We need a ring to hold two wheel bearings apart; 800 a year. The bearings are 25 × 52 × 15 mm and sit in one 52 mm bore, between a shoulder and a circlip. Their outer rings must stand 3 mm apart. Each outer ring has a flat face from 46.8 to about 50 mm diameter; outside that, its corner is rounded by 1 mm, and inside it, the bearing's seal lies 0.3 mm below the face.

A second sleeve, 32 mm outside, sits between the inner rings and turns at 75 rpm. Both must be equally long, or the bearings are loaded against each other. The wheel's side force, up to 392 N, can pass through your ring. The space is greased and sealed.

This ring only carries a push from face to face. I make it 51.8 mm outside, so it drops into the 52 mm bore with 0.1 mm a side, and 46 mm inside. That covers the whole flat of the bearing's outer ring and stays 7 mm clear of the turning sleeve.

The contact area is that of the flat, π/4 × (50² − 46.8²) = 243 mm², so 392 N gives 1.6 MPa. Aluminium 6061-T6 is ample.

The length is the one size that matters. The ring is turned from tube and faced to 3 mm together with its inner sleeve, so that the two match. It has no steps or chamfers, and can go in either way round.

The part in FreeCAD (millimetres):

```python
"""Hub spacer."""

import FreeCAD as App
import Part
from FreeCAD import Vector

BEARINGS = {"6205": (25, 52, 15, 33.6), "6005": (25, 47, 12, 32), "608": (8, 22, 7, 12.5), "688": (8, 16, 5, 10.6)}  # bore, outside, width, inner ring
HUB_GAP = 3


def sleeve(bore, outside, length):
    body = Part.makeCylinder(outside / 2, length)
    hole = Part.makeCylinder(bore / 2, length + 2, Vector(0, 0, -1))
    return body.cut(hole)


def make_hub_spacer():
    return sleeve(46, BEARINGS["6205"][1] - 0.2, HUB_GAP)


result = make_hub_spacer()
Part.show(result)
```
